Single grams and tenths are set with this slider, which adds 10 g to a balance's reading over 152 mm of travel against a 64 mm pan arm. It runs on a smooth bar 12.5 mm high, 6.5 mm wide at the foot, whose back leans forward 2.7° and whose front leans back 17° and carries a 0.5 mm scale that must stay readable; it must stay where a finger leaves it and never come off. At zero there are 14.5 mm from its index to the inner stop, at 10 g there are 11.5 mm to the outer one, and a heavier weight passes 2.5 mm behind the bar's foot; both stops end level with that foot, and the space beneath the outer one is free for 2 mm beyond its face; 20,000 a year, each right within 0.1 g at full scale.

A mass of 10 × 64/152 = 4.21 g is little for a piece that reaches round this bar, which suits thin folded strip. The clip is brass C260, 0.76 mm thick, stamped as an open channel; its lips are folded over the bar's front at assembly, which makes it captive.

The lips leave the middle of the scale open, and the upper one carries the index point. A tongue cut from the back, 14 × 3 mm, presses on the bar with about 4 N, so that friction holds the clip. It is bent in by 7.2°, because the bar's back leans away from it: once the lips are drawn up to the scale its tip is sprung by 0.3 mm, which at 13 N/mm is 4 N. A bend of 6° would leave only 0.01 mm, or under 0.2 N. Finger wings reach 5.6 mm beyond the body inward but only 2.7 mm outward, because the outer stop is nearer. The back stands within 2 mm of the bar's foot.

Strip 0.04 mm off thickness changes the mass by 0.22 g, or 0.5 g on the scale. Two tabs under the bar, cropped to suit each coil, take that up. Weighing to 0.03 g leaves 0.03 × 152/64 = 0.07 g.

CAD program (CadQuery, mm):

```python
"""Clip poise."""

from math import cos, radians, sin, tan
import cadquery as cq

BAR_H = 12.5
BAR_W = 6.5
BAR_LEAN = 17
STRIP_T = 0.5
CLIP_L, CLIP_T, CLIP_R, CLIP_GAP, CLIP_LIPS = 16.6, 0.76, 0.65, 1.2, (4.4, 3.4)
WINGS, WING_H, TONGUE, TONGUE_BEND = (5.6, 2.7), 6.8, (14, 3), 7.2
TABS, TAB_Y = (4.2, 2), (-5.1, 0.4)  # under the bar; cropped to suit each coil, from nothing to twice this long, so that the clip weighs true


def block(x, y, z):
    """A block between limits."""
    return (
        cq.Workplane("XY")
        .box(x[1] - x[0], y[1] - y[0], z[1] - z[0], centered=False)
        .translate((x[0], y[0], z[0]))
    )


def folded(plane, points, t, r):
    """The section of sheet t thick along a centre line, bent clockwise at inside radius r."""
    outer, inner = [], []
    for before, corner, after in zip(points, points[1:], points[2:]):
        a, b = (before - corner).normalized(), (after - corner).normalized()
        half, inward = a.getAngle(b) / 2, (a + b).normalized()
        center = corner + inward * ((r + t / 2) / sin(half))
        reach = (r + t / 2) / tan(half)
        rays = [
            (corner + a * reach - center).normalized(),
            inward * -1,
            (corner + b * reach - center).normalized(),
        ]
        outer.append([center + ray * (r + t) for ray in rays])
        inner.append([center + ray * r for ray in rays])

    first = (points[1] - points[0]).normalized()
    last = (points[-1] - points[-2]).normalized()
    first_side = cq.Vector(-first.y, first.x) * (t / 2)
    last_side = cq.Vector(-last.y, last.x) * (t / 2)

    start = points[0] + first_side
    section = cq.Workplane(plane).moveTo(start.x, start.y)
    for p, q, s in outer:
        section = section.lineTo(p.x, p.y).threePointArc((q.x, q.y), (s.x, s.y))
    for end in (points[-1] + last_side, points[-1] - last_side):
        section = section.lineTo(end.x, end.y)
    for p, q, s in reversed(inner):
        section = section.lineTo(s.x, s.y).threePointArc((q.x, q.y), (p.x, p.y))
    end = points[0] - first_side
    return section.lineTo(end.x, end.y).close()


def face_y(z):
    """The leaning front of a bar, z above its lower back edge."""
    return z * tan(radians(BAR_LEAN)) - BAR_W


def clip_line():
    """Centre line of the clip's section: upper lip, top, back, bottom, lower lip."""
    t, a = CLIP_T, radians(BAR_LEAN)
    top, bottom, back, off = BAR_H + t / 2, -0.25 - t / 2, CLIP_GAP + t / 2, (STRIP_T + 0.03 + t / 2) / cos(a)
    high, low, up = cq.Vector(face_y(top) - off, top), cq.Vector(face_y(bottom) - off, bottom), cq.Vector(sin(a), cos(a))
    return [high - up * CLIP_LIPS[0], high, cq.Vector(back, top), cq.Vector(back, bottom), low, low + up * CLIP_LIPS[1]]


line = clip_line()

t, mid, lip = CLIP_T, BAR_H / 2 - 0.125, (line[1] - line[0]).normalized()
long, wide = TONGUE

clip = folded(cq.Plane.named("YZ"), line, t, CLIP_R).extrude(CLIP_L / 2, both=True)

# index point
point = (
    cq.Workplane(cq.Plane(origin=(0, line[0].x, line[0].y), xDir=(1, 0, 0), normal=(0, -lip.y, lip.x)))
    .polyline([(-1, 0), (0, -1.2), (1, 0)])
    .close()
    .extrude(t / 2, both=True)
)
clip = clip.union(point)

clip = clip.union(block((-CLIP_L / 2 - WINGS[0], CLIP_L / 2 + WINGS[1]), (CLIP_GAP, CLIP_GAP + t), (mid - WING_H / 2, mid + WING_H / 2)))
clip = clip.union(block((-CLIP_L / 2 - TABS[0], CLIP_L / 2 + TABS[1]), TAB_Y, (line[3].y - t / 2, line[3].y + t / 2)))  # trim tabs
clip = clip.cut(block((-long / 2, long / 2 + 0.05), (0, 3), (mid - wide / 2 - 0.05, mid + wide / 2 + 0.05)))

# drag tongue, drawn free; the bar's back springs its tip by 0.3, so that it presses with about 4 N
y, a = CLIP_GAP + t / 2, radians(TONGUE_BEND)
tongue_line = [
    cq.Vector(-long / 2 - 1, y),
    cq.Vector(-long / 2 + 0.1, y),
    cq.Vector(-long / 2 + long * cos(a), y - long * sin(a)),
]
tongue = folded(cq.Plane.named("XY", origin=(0, 0, mid)), tongue_line, t, CLIP_R).extrude(wide / 2, both=True)

result = clip.union(tongue)
```
